This part joins a pneumatic cylinder's rod to a swinging crank. Take the 8 mm cross pin as datum: the rod's shoulder lies 36 mm below it, with an M8 stud 11.5 mm long whose first 2.65 mm is a plain neck. The rod pushes with 424 N and pulls with 357 N. The crank's arm is 10 mm thick and 21 mm wide; at the top of the stroke it slants 46° upward to the right through the pin's axis. The cross pin also carries a guide roller outside each face of the part, and the steel tracks for these leave 20.5 mm between them. On each side a sheet flag for the position sensor is held by two M3 screws, 14.5 and 20.5 mm below the pin. It lives in grease inside a closed housing, and 600 are made yearly.

The loads are small: under the pin, the push of 424 N over two bearing areas of 8 x 4.85 mm is 5.5 MPa; beside its hole, the pull of 357 N over two sections of the same size is 4.6 MPa. The neighbours set the sizes. It is milled from 42CrMo4 and left unhardened, since the rollers run elsewhere and the pin is only a slip fit.

A thickness of 20 mm leaves 0.25 mm to each track. The fork is 10.3 mm wide for the 10 mm crank. Its depth comes from the slanted arm: at the edge of a body 16 mm wide, the arm's lower side passes 23.6 mm below the pin, so the fork is cut 24.5 mm deep.

That leaves 11.5 mm of metal for the M8 thread, of which the stud uses almost 9 mm. The thread runs through into the fork. The top is rounded about the pin, and the M3 threads go right through the prongs.

CAD program (CadQuery, mm):

```python
"""Clevis. The cross pin's axis is z, through the origin; y points up, away from the rod."""

import cadquery as cq

LEAD_IN = 0.3
ROD_THREAD = 8
AXLE_D = 8
CLEVIS_W, CLEVIS_T, CLEVIS_L, FORK_L, FORK_W = 16, 20, 36, 24.5, 10.3
FLAG_SCREWS = (-14.5, -20.5)
FLAG_THREAD = 3

top = cq.Workplane("XY", origin=(0, 0, CLEVIS_T / 2))
rod_end = cq.Workplane("XZ", origin=(0, -CLEVIS_L, 0))

fork = cq.Workplane("XY").box(2 * CLEVIS_W, 2 * FORK_L, FORK_W)

clevis = (
    cq.Workplane("XY")
    .moveTo(CLEVIS_W / 2, 0)
    .threePointArc((0, CLEVIS_W / 2), (-CLEVIS_W / 2, 0))
    .lineTo(-CLEVIS_W / 2, -CLEVIS_L)
    .lineTo(CLEVIS_W / 2, -CLEVIS_L)
    .close()
    .extrude(CLEVIS_T / 2, both=True)
    .cut(fork)
    .copyWorkplane(top)
    .pushPoints([(0, 0)])
    .cskHole(AXLE_D, AXLE_D + 2 * LEAD_IN, 90)
    .copyWorkplane(top)
    .pushPoints([(0, y) for y in FLAG_SCREWS])
    .hole(FLAG_THREAD)
    .copyWorkplane(rod_end)
    .pushPoints([(0, 0)])
    .hole(ROD_THREAD, CLEVIS_L - FORK_L + 4)
)

result = clevis
```
